Needed: 240 gears a year, two in each soldering robot. They link the two wheels of its wire feeder at 1:1, so that both pull the solder wire.

Each gear is pressed onto a hardened hub of 9.03 mm diameter and 3.25 mm length, against a shoulder; it must not stand beyond the hub's end. The shoulder is the wheel's flat side, 14.6 mm across on one wheel and 13 mm on the other, and meets the hub in a 0.5 mm radius. The shafts are nominally 15 mm apart, but one swings to suit the wire: 14.8 mm for the thinnest, 15.6 mm for the thickest. The gears must not jam at the first or lose each other at the second. Torque is 0.45 N·m at most and speed about 65 rpm. There is no lubrication, and some flux dust.

A 15 mm spacing at 1:1 means a 15 mm pitch circle. I take module 1 and 15 teeth: the teeth are tall enough to follow the swing, and 1.75 mm of metal remains between root and bore.

At 14.8 mm the flanks close by 0.15 mm. Each tooth is therefore 0.1 mm thin, which leaves 0.05 mm of play. At 15.6 mm the tips still overlap by 1.4 mm, but the contact ratio falls to 0.96, so the thickest wire may feed with a slight ripple. I accept that at this speed.

The teeth need side clearance. Both gears start in the plane of the shoulders, and at 14.8 mm their tips reach 1.0 mm over the side of the larger wheel and 0.2 mm over that of the smaller; with flat sides they would rub. The gear's lead-in side is therefore turned back by 0.2 mm outside a diameter of 14 mm. The lead-in is 0.6 mm: one of 0.4 mm would catch the hub's 0.5 mm radius and hold the gear about 0.01 mm off the shoulder.

The gear is 3 mm wide, of which the teeth bear on 2.8 mm. The full torque puts 60 N on one tooth, about 74 MPa, well within brass. The press loads the ring more: 0.03 mm on a 9 mm bore gives a pressure of about 75 MPa and a hoop tension of about 250 MPa at the bore, near the yield of half-hard brass. The bore may yield slightly, but at a friction of 0.1 it still grips with about 2 N·m, over four times the torque. The bar must be half-hard, not annealed. The wear of brass running dry on brass is to be tested, and so is whether flux dust cracks the stretched ring. The blank is turned, its 9 mm bore reamed with a lead-in for pressing, and the teeth hobbed.

The model, in build123d:

```python
"""Feed gear."""

import math
from build123d import *

def polar(radius, angle):
    return (radius * math.cos(math.radians(angle)), radius * math.sin(math.radians(angle)))


LEAD_IN = 0.6  # clears the hub's root radius of 0.5
GEAR_MODULE, GEAR_TEETH, GEAR_BACKLASH, GEAR_Y = 1, 15, 0.1, (1.2, 4.2)
WHEEL_HUB = 9
SIDE_D, SIDE_GAP = 14, 0.2  # outside this diameter the teeth are turned back so far, to clear the other wheel's side
WAYS = {"+X": (1, 0, 0), "-X": (-1, 0, 0), "+Y": (0, 1, 0), "-Y": (0, -1, 0), "+Z": (0, 0, 1), "-Z": (0, 0, -1)}
CUT = Mode.SUBTRACT
DOWN = (Align.CENTER, Align.CENTER, Align.MAX)


def seats(way, level, points):
    """Places on the face that looks along way and lies at level. Points give the other two coordinates, in the order x, y, z."""
    k = "XYZ".index(way[1])
    return [Location(Plane((*p[:k], level, *p[k:]), x_dir=(0, 1, 0) if k == 0 else (1, 0, 0), z_dir=WAYS[way])) for p in points]


def across(axis):
    return {"X": Plane.YZ, "Y": Plane.XZ, "Z": Plane.XY}[axis]


def pull(sketch, axis, span, mode=Mode.ADD):
    """Extrudes a sketch drawn across the axis, between the two ends of span."""
    way = Vector(WAYS["+" + axis])
    extrude(sketch.moved(Pos(way * min(span))), amount=max(span) - min(span), dir=way, mode=mode)


def prism(axis, span, corners, mode=Mode.ADD):
    """An outline extruded along the axis; a corner's third number is its radius."""
    with BuildSketch(across(axis)) as outline:
        Polygon(*[c[:2] for c in corners], align=None)
        for a, b, radius in [c for c in corners if len(c) == 3 and c[2]]:
            fillet(outline.vertices().sort_by_distance((a, b, 0))[0], radius)
    pull(outline.sketch, axis, span, mode)


def bore(places, d, depth):
    with Locations(*places):
        Cylinder(d / 2, depth, align=DOWN, mode=CUT)


def seat(places, d, depth):
    """A fitting bore with its lead-in."""
    bore(places, d, depth)
    with Locations(*places):
        Cone(d / 2, d / 2 + LEAD_IN, LEAD_IN, align=DOWN, mode=CUT)


pitch, alpha = GEAR_MODULE * GEAR_TEETH / 2, math.radians(20)
base, tip, root = pitch * math.cos(alpha), pitch + GEAR_MODULE, pitch - 1.25 * GEAR_MODULE

def half_angle(r):
    phi = math.acos(min(base / r, 1))
    return math.degrees((math.pi * GEAR_MODULE / 2 - GEAR_BACKLASH) / (2 * pitch) + math.tan(alpha) - alpha - math.tan(phi) + phi)

width = GEAR_Y[1] - GEAR_Y[0]
flank = [root] + [base + (tip - base) * k / 5 for k in range(6)]
tooth = [(r, -half_angle(r)) for r in flank] + [(r, half_angle(r)) for r in flank[::-1]]
with BuildSketch() as rim:
    Circle(tip + 1)
    Circle(SIDE_D / 2, mode=CUT)
with BuildPart() as gear:
    prism("Z", (0, width), [polar(r, a + 360 * k / GEAR_TEETH) for k in range(GEAR_TEETH) for r, a in tooth])
    pull(rim.sketch, "Z", (0, SIDE_GAP), CUT)
    seat(seats("-Z", 0, [(0, 0)]), WHEEL_HUB, width)

result = gear.part
```
